A drone's long top hatch lifts off without tools. This strip lines the rim of the hatch and of the body below it, left and right, so that the two can hold each other.

- Four in each aircraft, 160 a year, preferably all alike.
- The body's rim ends at z 312 and the hatch's 0.2 mm above it, so that the rails touch first, at z 312. The shell's inside half width is 80 mm at y -830, 85 at -800, 98 at -700, 106 at -550, and 109 from -400 to -17.
- Clear length: y -840 to -15.
- Magnets of 6 x 3 mm at y -800, -650, -500, -350, -200 and -50, face to face across the joint.
- Locating pins of 3 x 6 mm at y -760 and -100.
- Air lifts the hatch by up to 25 N in cruise.
- The shell is about 1 mm thick and needs stiffening at this edge.

Twelve pairs of magnets share 25 N, about 2 N each, so strength is no issue. What matters is that opposite magnets touch. I cut the rail from 3 mm birch plywood, the magnets' own thickness, and they sit flush on both faces.

The laser follows the shell's curve from y -830 to -17, and the flat strip stiffens the thin rim sideways. A width of 11.5 mm leaves 2.7 mm of wood on each side of a 6.1 mm magnet hole. The pin holes are 3.2 mm: the pins are glued into the hatch's rails and slide into the body's.

The outer edge is fitted to the narrower of the two shells, 3 mm above and below the joint. The outline is flat and the holes go through, so one piece, turned over, serves left, right, hatch and body.

The model, in CadQuery:

```python
"""Rail. Lines the rims of belly and hatch, and holds their magnets.

x is from the aircraft's middle and y as in the brief; z 0 is the middle of the thickness, 1.5 mm below the joint in the belly and 1.5 mm above it in the hatch.
"""

import math
import cadquery as cq

GLUE = 0.15  # bond line
PLY = 3
WAIST, DRAFT = 312, 3  # where belly and hatch part, and how the sides lean in above it
POD = [
    (-964, 4, 283, 289, 286, 2.1, 2.2, DRAFT),
    (-959, 22, 272, 293, 285, 2.1, 2.2, DRAFT),
    (-944, 44, 258, 298, 285, 2.1, 2.2, DRAFT),
    (-919, 62, 242, 307, 288, 2.1, 2.2, DRAFT),
    (-885, 72, 230, 320, 299, 2.1, 2.2, DRAFT),
    (-850, 78, 221, 336, WAIST, 2.1, 2.2, DRAFT),
    (-800, 86, 214, 361, WAIST, 2.1, 2.2, DRAFT),
    (-700, 99, 211, 405, WAIST, 2.1, 2.2, DRAFT),
    (-550, 107, 214, 452, WAIST, 2.2, 2.2, DRAFT),
    (-400, 110, 217, 475, WAIST, 2.3, 2.2, DRAFT),
    (-200, 110, 222, 492, WAIST, 2.4, 2.1, DRAFT),
    (0, 110, 228, 498, WAIST, 2.5, 2.0, DRAFT),
    (200, 108, 234, 500, WAIST, 2.5, 2.0, DRAFT),
    (300, 106, 240, 500, WAIST, 2.5, 2.0, DRAFT),
    (378, 103, 256, 500, WAIST, 2.5, 2.0, DRAFT),
    (410, 100, 273, 499, 332, 2.5, 2.0, DRAFT),
    (440, 92, 297, 496, 362, 2.4, 2.0, DRAFT),
    (465, 78, 321, 487, 388, 2.3, 2.0, DRAFT),
    (480, 63, 338, 470, 399, 2.2, 2.0, DRAFT),
    (488, 54, 347, 456, 401, 2.1, 2.0, DRAFT),
]
POD_WALL = 1.0
RAIL_ENDS, RAIL_WIDTH = (-830, -17), 11.5
MAGNET_YS, HATCH_PIN_YS = (-800, -650, -500, -350, -200, -50), (-760, -100)


def tan(degrees):
    return math.tan(math.radians(degrees))


def steps(start, end, count):
    return [start + (end - start) * k / count for k in range(count + 1)]


def between(rows, where):
    """A table's columns at any value of its first one, on curves that never overshoot the rows."""
    k = min(max(sum(r[0] <= where for r in rows) - 1, 0), len(rows) - 2)
    width = rows[k + 1][0] - rows[k][0]
    t = (where - rows[k][0]) / width

    def slope(i, column):
        near = [(b[column] - a[column]) / (b[0] - a[0]) for a, b in zip(rows[max(i - 1, 0):i + 1], rows[max(i - 1, 0) + 1:i + 2])]
        return 2 * near[0] * near[-1] / (near[0] + near[-1]) if near[0] * near[-1] > 0 else 0

    return [(1 + 2 * t) * (1 - t) ** 2 * rows[k][c] + t * (1 - t) ** 2 * width * slope(k, c) + t * t * (3 - 2 * t) * rows[k + 1][c] + t * t * (t - 1) * width * slope(k + 1, c)
            for c in range(1, len(rows[0]))]


def inset(rows, y, wall):
    """Half width, bottom and top of a body's section, a wall's thickness inside its skin."""
    row, before, after = (between(rows, y + d) for d in (0, -0.5, 0.5))
    return [row[i] + way * wall * math.hypot(1, after[i] - before[i]) for i, way in enumerate((-1, 1, -1))] + row[3:]


def pod_half_width(y, z):
    """Half the room inside the pod at that height, less a bond line."""
    half, bottom, top, mid, above, below, draft = inset(POD, y, POD_WALL + GLUE)
    crown, fullness = (top, above) if z > mid else (bottom, below)
    return (half - max(z - mid, 0) * tan(draft)) * (1 - ((z - mid) / (crown - mid)) ** fullness) ** (1 / fullness)


def rail_x(y):
    return round(min(pod_half_width(y, WAIST + way * PLY) for way in (1, -1)) + GLUE / 2 - RAIL_WIDTH / 2, 2)


stations = steps(*RAIL_ENDS, 24)
outer, inner = ([(rail_x(y) + way * RAIL_WIDTH / 2, y) for y in stations[::way]] for way in (1, -1))

result = (
    cq.Workplane("XY")
    .moveTo(*outer[0])
    .spline(outer[1:], includeCurrent=True)
    .lineTo(*inner[0])
    .spline(inner[1:], includeCurrent=True)
    .close()
    .pushPoints([(rail_x(y), y) for y in MAGNET_YS])
    .circle(6.1 / 2)
    .pushPoints([(rail_x(y), y) for y in HATCH_PIN_YS])
    .circle(3.2 / 2)
    .extrude(PLY / 2, both=True)
)
```
